- Holds a dish antenna's feed tube square on the hub and gives the wave a flat metal face round the tube.
- Heights are from the hub's front face, z = 0.
- Tube: a knurled seat of 49.09 mm from z = 2 to 22, ending at a 50 mm shoulder that must stop at z = 22.
- Flat face: at z = 22, about 90 mm across. It cancels an echo from the bowl, so its height matters.
- Hub: four M4 threads at radius 40, 90 degrees apart. A register ring, 4 mm high, stands round the flange with an inner radius of 46.5 mm.
- Load: 10 N m of bending from wind on the feed.
- Rain gets in round the edge and must run out again. The beam runs along z, and points level or up to 16 degrees up or down.
- 20,000 a year, outdoors.

The tube needs a long, square seat and the wave needs a wide, thin face. A die casting in A380 gives both with little metal: a 22 mm deep socket that ends in a 3 mm plate, 92 mm across.

Facing the seat and boring the socket in one chucking keeps the tube square to the hub. The 49 mm bore grips the tube with 0.09 mm of interference, and the plate's top stops the shoulder at z = 22.

Four bosses, 9 mm across at the seat, carry the M4 screws from the top straight down to the hub. At 10 N m, two opposite screws 80 mm apart see about 125 N.

A 2.5 mm thick rim stiffens the plate's edge. It ends at z = 6, which leaves 2 mm above the register for rain to run out while the beam is level. With the beam 16 degrees down, an unbroken rim would hold water 3 mm deep against the plate. So the rim has a slot on each side of every boss, centred 8 mm from the screw's axis. It is 4.9 mm wide at z = 6 and 4 mm wide at its end at z = 18.5, in the rounded root under the plate. Less than 1 mm of water then stays, in the nooks between bosses and rim. With the beam 16 degrees up, about 1 mm of water stays behind the hub's register, below the bosses. The underside is cored from behind, and its walls have 2 degrees of draft or more, its screw holes 1 degree.

CAD program (CadQuery, mm):

```python
"""Feed flange. A plate on a socket and four bosses; z = 0 is its seat on the hub, where the casting has stock."""

from math import radians, tan
import cadquery as cq

DRAFT, ROOT_R = 2, 1
LEAN = tan(radians(DRAFT))
CLEAR = {4: 4.5, 5: 5.5, 6: 6.6, 8: 9}  # clearance holes
FEED_BOSS_D = 9
BORE_D = 49
FEED_SCREW_R = 40
FEED_SCREWS = cq.Workplane("XY").polarArray(FEED_SCREW_R, 0, 360, 4)
FEED_FLANGE_R, FEED_FLANGE_T, SOCKET_H, SOCKET_R = 46, 3, 22, 28  # its top is the vertex plate, which cancels the bowl's echo
FLANGE_RIM_T = 2.5
FLANGE_RIM_Z = 6
DRAIN_W, DRAIN_AT = 4, 8  # slots in the rim, and their distance from the screw's axis

stock = 0

under, rim_lean = SOCKET_H - FEED_FLANGE_T, (SOCKET_H - FLANGE_RIM_Z) * LEAN
flange = (
    cq.Workplane("XZ")
    .polyline([
        (BORE_D / 2, -stock),
        (SOCKET_R - stock * LEAN, -stock),
        (SOCKET_R + under * LEAN, under),
        (FEED_FLANGE_R - FLANGE_RIM_T - rim_lean, under),
        (FEED_FLANGE_R - FLANGE_RIM_T, FLANGE_RIM_Z),
        (FEED_FLANGE_R, FLANGE_RIM_Z),
        (FEED_FLANGE_R - rim_lean, SOCKET_H),
        (BORE_D / 2, SOCKET_H),
    ])
    .close()
    .revolve(360, (0, 0, 0), (0, 1, 0))
)
# the roots under the plate, then the rim's top edge
flange = flange.faces("-Z").faces(">Z").edges().fillet(ROOT_R)
flange = flange.faces(">Z").edges(cq.selectors.RadiusNthSelector(-1)).fillet(1)

boss = cq.Solid.makeCone(
    FEED_BOSS_D / 2 - stock * LEAN, FEED_BOSS_D / 2 + SOCKET_H * LEAN, SOCKET_H + stock - 1, pnt=cq.Vector(0, 0, -stock)
)
screw_hole = cq.Solid.makeCone(
    CLEAR[4] / 2 + (SOCKET_H + stock) * LEAN / 2, CLEAR[4] / 2, SOCKET_H + stock, pnt=cq.Vector(0, 0, -stock)
)
flange = flange.union(FEED_SCREWS.eachpoint(lambda at: boss.moved(at)))
flange = flange.cut(FEED_SCREWS.eachpoint(lambda at: screw_hole.moved(at)))

# drain slots through the rim, beside each boss; they end in the rounded root and widen toward the hub
drain_top = under - ROOT_R / 2
drain = (
    cq.Workplane("YZ")
    .polyline([
        (DRAIN_AT - DRAIN_W / 2 - drain_top * LEAN, 0),
        (DRAIN_AT + DRAIN_W / 2 + drain_top * LEAN, 0),
        (DRAIN_AT + DRAIN_W / 2, drain_top),
        (DRAIN_AT - DRAIN_W / 2, drain_top),
    ])
    .close()
    .extrude(FEED_FLANGE_R - FEED_SCREW_R + 1)
)
for slot in (drain.val(), drain.mirror("XZ").val()):
    flange = flange.cut(FEED_SCREWS.eachpoint(lambda at: slot.moved(at)))

result = flange
```
